We need a link between a ram that only slides and a rod that also spins at 600 rpm. It sets the pitch of a drone's rotor blades, with 3 kN in normal use and 6 kN at peak, pushing or pulling.

Measure from the ram's 20 mm shoulder. An M10 x 1.5 stud stands 13 mm up from it. The rod carries a double-row angular contact bearing, 12 x 32 x 15.9 mm, whose lower face sits 32 mm above the shoulder. Under the bearing hang an M10 lock nut, 18.5 mm over its corners, and the rod's end, down to 14 mm below that face. Everything travels inside a 44 mm bore, and nothing may stand more than 59 mm above the shoulder. 24 a year; the bearing must be replaceable.

All the features but two spanner slots share one axis, so this is a turned cup, 42 mm across and 53 mm long. It leaves 1 mm all round in the bore. 7075-T6 is light and strong enough for the thread.

The floor is 15 mm thick and tapped M10 right through, so the whole 13 mm stud engages. Above it a 26 mm bore, 17 mm deep, clears the nut's corners by 3.7 mm and leaves 3 mm under the rod's end.

The bearing sits in a 32 mm bore on the step this makes. Pushing loads pass there: the chamfer leaves a flat from 27 to 32 mm, and 6,000 N on its 232 mm² is 26 MPa. Pulling loads go through a circlip in a groove of 33.7 mm diameter. The 3.5 mm of metal beyond the groove sees 6,000 / (π x 33.7 x 3.5) = 16 MPa in shear. With the circlip out, the bearing can be changed. The wall at the groove is still 4.15 mm.

Without shims, the bearing would have 0.4 mm of end play: 17.5 mm from the step to the groove's upper wall, less 15.9 mm of bearing and 1.2 mm of circlip. The blades' pitch would knock through it whenever push turns to pull, so shim rings of 22 x 32 mm, 0.4 mm thick in all, go between bearing and circlip. Each bearing is tried in its cup before it goes on the rod, and the shims are made up to suit.

A plain round cup would have nothing to tighten it by, and the spinning rod's drag could unscrew it from the stud. So it has two opposite slots across its upper rim, 6 mm wide and 2 mm deep, for a tubular face spanner that slips over the rod and reaches down the 44 mm bore; the thread goes on with thread locker. Even without the metal under the slots, the shear beyond the groove is only 18 MPa.

CAD program (CadQuery, mm):

```python
"""Swivel cup. z points up, and the ram's shoulder lies at z = -248."""

import cadquery as cq

LEAD_IN = 0.5  # chamfer on turned ends and mouths
# steps (diameter, end) along z, outside and inside
start = -248
d, top = 42, -195
inner = [(10, -233), (26, -216), (32, -200), (33.7, -198.5), (32, -195)]  # with room for 0.4 of shims under the circlip
SPANNER_SLOT = (6, 2)  # width and depth of the two slots in the upper rim

part = cq.Workplane("XY", origin=(0, 0, start)).circle(d / 2).extrude(top - start)

z = start
for bore, end in inner:
    part = part.cut(cq.Workplane("XY", origin=(0, 0, z)).circle(bore / 2).extrude(end - z))
    z = end

# lead-in chamfers on both ends, then on the mouths of the two lower bores
part = part.faces("<Z or >Z").edges().chamfer(LEAD_IN)
mouths = [(bore / 2, end) for bore, end in inner[:2]]
part = (
    part.edges("%CIRCLE")
    .filter(lambda e: (round(e.radius(), 3), round(e.Center().z, 3)) in mouths)
    .chamfer(LEAD_IN)
)

# one pass across the rim makes both slots
width, depth = SPANNER_SLOT
result = part.cut(
    cq.Workplane("XY", origin=(0, 0, top - depth)).rect(width, 2 * d).extrude(2 * depth)
)
```
